- Job: the lower terminal of a vacuum capacitor. It carries the unit and its current, and closes the hole in the vacuum shell's floor.
- Datum: the outer face of the shell's copper floor, z = 0, up into the vacuum.
- The floor is 1.3 mm thick, with a 17 mm hole on the axis. On it lies a copper plate with a 17 mm bore, its top at z = 4.8. Both are brazed to this part, which centres them.
- Electrode tips at up to 15 kV come down to z = 6.3, no nearer the axis than 10.1 mm.
- Below is the customer's flat conductor, with six M4 screws on a 60 mm circle that reach up to 8 mm in.
- Loads: 70 A rms at 13.56 MHz, 1 bar, and a unit of 3.6 kg.
- No screw hole may open a leak path.
- 300 a year.

Current, brazing and vacuum together call for oxygen-free copper. All its main features are round, so it is turned from bar, then drilled and tapped.

The body is a ring 67 mm across and 12 mm high. That leaves 1.5 mm of copper outside the M4 threads. The six holes are drilled 10 mm deep and tapped 8.5 mm, so they take the 8 mm screws and stay blind, with 2 mm of copper above, or 1 mm over the point that a common drill leaves.

A well of 50 mm diameter and 8 mm depth leaves the contact face as a ring under the screws, and saves about 140 g. The 4 mm web over it sees about 5 MPa from 1 bar, even as a freely supported disc.

A spigot of 16.94 mm leaves 0.06 mm for braze. It rises 5.3 mm, so that its 0.5 mm chamfer starts level with the plate's top and the full diameter fills the bore. Its top stays 1 mm below the electrode tips and 1.6 mm inside them.

The part in CadQuery (millimetres):

```python
"""Lower terminal, spigot up. Here z = 0 is its mounting face; the outer face of the shell's floor, the brief's datum, is at z = 12."""

import cadquery as cq

BRAZE = 0.06
EDGE = 0.5
M4 = 4
M4_CORE = 3.3
CUP_T = 1.5
FACED = 0.2
RING_D, RING_H, RING_PCD, RING_HOLES = 67, 12, 60, 6
RING_BORE = 50
RING_DRILL = 10
RING_TAP = 8.5
SPIGOT_D, LOWER_WELL = 17, 8
FIXED_T = 3.5
Z_FIXED = RING_H + CUP_T - FACED + FIXED_T


def disc(d, z0, z1):
    """A round step or bore on the axis of the piece being built."""
    return cq.Workplane("XY", origin=(0, 0, z0)).circle(d / 2).extrude(z1 - z0)


def circle_of(pcd, count, start=0):
    return cq.Workplane("XY").polarArray(pcd / 2, start, 360, count)


top = Z_FIXED + EDGE
p = (
    disc(RING_D, 0, RING_H)
    .union(disc(SPIGOT_D - BRAZE, RING_H, top))
    .cut(disc(RING_BORE, 0, LOWER_WELL))
    .faces("<Z or >Z").edges().chamfer(EDGE)
)
# mounting face, 6 x M4
p = p.cut(circle_of(RING_PCD, RING_HOLES).circle(M4_CORE / 2).extrude(RING_DRILL))
p = p.cut(circle_of(RING_PCD, RING_HOLES).circle(M4 / 2).extrude(RING_TAP))

result = p
```
